A stepper motor's rotor needs a shaft that carries 6.5 N m, 220 N across at x = 20 and 60 N along it; x counts outwards from the motor's mounting face, in mm. A pulley sits on a 14 h6 end that reaches x = 40, with a 5 x 5 x 25 key, round at one end. Bearings of 15 mm bore and 21.4 mm inner ring lie from -3.5 to -14.5 and from -85.5 to -96.5. Between them, from -19.5 to -80.5, stand toothed iron cores of 19 mm bore, each with a tab 4.96 wide that reaches in to 8.2 mm from the axis, and axially magnetised rings whose flux the shaft must not short-circuit. An encoder hub of 8 mm bore stops at -109 and is held by an M3 set screw at -113.1, and a fixed board with a 12 mm slot stands at -105. The rotor runs 0.1 mm from its stator. Yearly need: 50,000.

Ordinary steel would lead the magnets' flux from core to core, so the shaft is austenitic 303, which also turns freely. It is turned from both ends and ground between its own centres, since the rotor has only 0.1 mm of air.

Diameters fall from a 21 mm collar toward both ends, so everything slides on from its own side. The cores press on a knurled 19.06 mm seat against the collar. A 5 mm slot along it takes their tabs, and runs on into the collar so that the first core can seat fully. Journals of 15.01 mm hold the bearings against shoulders.

Behind them a 10 mm neck passes the board's slot with 1 mm a side, and a 7.99 mm stub ends at the shoulder that places the hub. A 0.5 mm flat takes the set screw.

Undercuts 0.25 mm deep let the grinding wheel run out. The one behind the output end is the weak section: 220 x 22.5 / 241 = 21 MPa in bending.

The model, in build123d:

```python
"""Shaft, lying along Z: z here is the x of the text above, 0 at the mounting face and positive outwards."""

import math
from build123d import *

BELL_L = 17
STACK_L = 66
SHEET = 0.5
CORE_SHEETS = 27
TAB_SLOT_W = 5
TAB_SLOT_AT = 8
CORE_L = CORE_SHEETS * SHEET
MAGNET_T = 2
SPACER_T = 3
ROTOR_L = 4 * CORE_L + 2 * MAGNET_T + SPACER_T
SHAFT_D, SHAFT_OUT, TIP_CHAMFER = 13.99, 40, 0.5  # 14 h6
KEY_W, KEY_L, KEY_DEPTH, KEYWAY_W = 5, 25, 3, 4.96  # DIN 6885 key 5 x 5 x 25 in a keyway 5 P9
KEY_FLOOR = SHAFT_D / 2 - KEY_DEPTH
BEARING_W = 11
BEARING_IN = 2.5
JOURNAL_D, COLLAR_D, SEAT_D, NECK_D, STUB_D = 15.01, 21, 19.06, 10, 7.99  # journals 15 k6, knurled core seat, stub 8 g6
UNDERCUT_W, UNDERCUT_DEPTH, CENTRE_D = 1.5, 0.25, 3
SHAFT_END, FLAT_L, FLAT_AT = -116, 6, 3.5
STACK_FRONT = -BELL_L
STACK_REAR = STACK_FRONT - STACK_L
ROTOR_FRONT = STACK_FRONT - (STACK_L - ROTOR_L) / 2
FRONT_SHOULDER, REAR_SHOULDER = STACK_FRONT + BEARING_IN, STACK_REAR - BEARING_IN
OUTPUT_SHOULDER, NECK_SHOULDER = FRONT_SHOULDER + BEARING_W + 1, REAR_SHOULDER - BEARING_W
HUB_FACE = -109
UP = (Align.CENTER, Align.CENTER, Align.MIN)


def tan(angle):
    return math.tan(math.radians(angle))


def lathe(points):
    """A half section (radius, z), to be revolved about Z."""
    with BuildSketch(Plane.XZ) as sketch:
        Polygon(*points, align=None)
    return sketch.sketch


def ring(outside, bore, height):
    with BuildPart() as part:
        Cylinder(outside / 2, height, align=UP)
        Hole(bore / 2)
    return part.part


FRONT_STEPS = [(SHAFT_D, OUTPUT_SHOULDER), (JOURNAL_D, FRONT_SHOULDER), (COLLAR_D, ROTOR_FRONT)]
REAR_STEPS = [(STUB_D, HUB_FACE), (NECK_D, NECK_SHOULDER), (JOURNAL_D, REAR_SHOULDER), (SEAT_D, ROTOR_FRONT)]
UNDERCUTS = [(SHAFT_D, OUTPUT_SHOULDER), (JOURNAL_D, FRONT_SHOULDER), (JOURNAL_D, REAR_SHOULDER - UNDERCUT_W), (STUB_D, HUB_FACE - UNDERCUT_W)]


def stepped(tip, steps):
    """The outline (radius, z) of one half of the shaft, with a lead-in at each step."""
    way, points, start, edge = math.copysign(1, steps[0][1] - tip), [], tip, TIP_CHAMFER
    for d, end in steps:
        points += [(d / 2 - edge, start), (d / 2, start + way * edge), (d / 2, end)]
        start, edge = end, 0.3
    return points


def key_outline(width, beyond=0):
    """A key with one round end, lying along Z from 0 on the XZ plane."""
    with BuildSketch(Plane.XZ) as outline:
        with Locations((0, KEY_W / 2)):
            Circle(width / 2)
            Rectangle(width, KEY_L - KEY_W / 2 + beyond, align=(Align.CENTER, Align.MIN))
    return outline.sketch


with BuildPart() as shaft:
    revolve(lathe([(0, SHAFT_END), *stepped(SHAFT_END, REAR_STEPS), *stepped(SHAFT_OUT, FRONT_STEPS)[::-1], (0, SHAFT_OUT)]), Axis.Z)
    for d, z in UNDERCUTS:
        with Locations((0, 0, z)):
            add(ring(d + 0.1, d - 2 * UNDERCUT_DEPTH, UNDERCUT_W), mode=Mode.SUBTRACT)
    for z, way in ((SHAFT_OUT, -1), (SHAFT_END, 1)):
        revolve(lathe([(0, z), (CENTRE_D / 2, z), (0, z + way * CENTRE_D / 2 / tan(30))]), Axis.Z, mode=Mode.SUBTRACT)
    extrude(Pos(0, KEY_FLOOR, SHAFT_OUT - KEY_L) * key_outline(KEYWAY_W, 1), KEY_W, dir=(0, 1, 0), mode=Mode.SUBTRACT)
    with BuildSketch(Plane.XZ.offset(-TAB_SLOT_AT)):
        with Locations((0, (ROTOR_FRONT + REAR_SHOULDER) / 2)):
            SlotCenterToCenter(ROTOR_FRONT - REAR_SHOULDER, TAB_SLOT_W, rotation=90)
    extrude(amount=-TAB_SLOT_W, mode=Mode.SUBTRACT)
    with Locations((0, FLAT_AT, SHAFT_END)):
        Box(NECK_D, 2, FLAT_L, align=(Align.CENTER, Align.MIN, Align.MIN), mode=Mode.SUBTRACT)

result = shaft.part
```
